An arc chute plugs into the housing of a 690 V switch. Two of these side walls hold its steel plates and keep the arc off the housing. Sizes are from the shaft axis, along and across the chute's centre line.

- Ten plates, 1 mm thick and 22.4 mm wide between the walls, fan out at 12° to 29° each side of the centre line, in steps of 4.25°. Each has tabs 2.6 mm wide, 42 and 57 mm from the shaft axis along the plate, whose staked heads stand 0.5 mm proud. The outermost plates reach 69 mm, also along the plate.
- A 1.5 mm cover stands across the chute 67 mm out, with 5.5 mm tabs at the centre and 28 mm to each side.
- The housing window is 55 mm high and 27 mm wide, and its face is 44.5 mm out. The chute must stop against that face.
- A fixed collar of 18.5 mm radius surrounds the shaft.
- Gas must leave at top and bottom.
- Indoors, sometimes damp.
- 360,000 a year.

A flat insulating sheet with 23 slots is a job for a hard compound die, which punches them all in one stroke. Vulcanised fibre punches cleanly and stands brief arcs. It takes up damp and swells, and punching a varnished sheet would leave its cut edges bare, so the walls are varnished after punching, edges and slots included.

The sheet is 1.5 mm thick. Two walls, the plates between them and the staked heads come to 22.4 + 3 + 1 = 26.4 mm, which passes the 27 mm window.

The slots are 0.2 mm larger than their tabs each way. Near the shaft, the webs between plate slots are narrowest, at about 1.8 mm, still more than the sheet's thickness.

Outside the housing the wall is 69 mm high, enough to cover the ends of the outermost plates. At the window it drops to 54.6 mm, and the two shoulders stop the chute against the housing's face. Inward it tapers to 37 mm, which helps it find the window. A 20 mm arc at the inner end clears the collar by 1.5 mm.

The model, in FreeCAD:

```python
"""Cheek."""

import FreeCAD as App
import Part
from FreeCAD import Vector

PLAY = 0.1
BODY = 89
WINDOW_H = 55
CHUTE_H = 69
CHUTE_OUT = 70
CHEEK_T = 1.5
CHEEK_ARC = 20
CHEEK_TIP = (9, 18.5)
COVER_AT = 67
COVER_TABS = (-28, 0, 28)
COVER_TAB_W = 5.5
PLATE_T = 1
FAN_FROM, FAN_STEP, FAN_PLATES = 12, 4.25, 5
TABS = (42, 57)
TAB_W = 2.6
HALF = BODY / 2
PLATE_ANGLES = [FAN_FROM + FAN_STEP * k for k in range(FAN_PLATES)]


def block(w, h, t, x, y):
    """A box of w x h x t centred on (x, y, 0)."""
    return Part.makeBox(w, h, t, Vector(x - w / 2, y - h / 2, -t / 2))


CHEEK = [(CHUTE_OUT, CHUTE_H / 2), (HALF - PLAY / 2, CHUTE_H / 2), (HALF - PLAY / 2, WINDOW_H / 2 - 2 * PLAY), CHEEK_TIP]
CHEEK += [(x, -y) for x, y in reversed(CHEEK)]


def cheek(t):
    points = [Vector(x, y, -t / 2) for x, y in CHEEK]
    plate = Part.Face(Part.makePolygon(points + points[:1])).extrude(Vector(0, 0, t))

    # The cutters stand out of both sides of the plate
    deep = 2 * t
    cutters = [Part.makeCylinder(CHEEK_ARC, deep, Vector(0, 0, -deep / 2))]
    for way in (1, -1):
        for a in PLATE_ANGLES:
            for r in TABS:
                slot = block(TAB_W + 2 * PLAY, PLATE_T + 2 * PLAY, deep, r, 0)
                cutters.append(slot.rotated(Vector(0, 0, 0), Vector(0, 0, 1), way * a))
    for y in COVER_TABS:
        cutters.append(block(CHEEK_T + 2 * PLAY, COVER_TAB_W + 2 * PLAY, deep, COVER_AT, y))
    return plate.cut(cutters)


result = cheek(CHEEK_T)
Part.show(result)
```
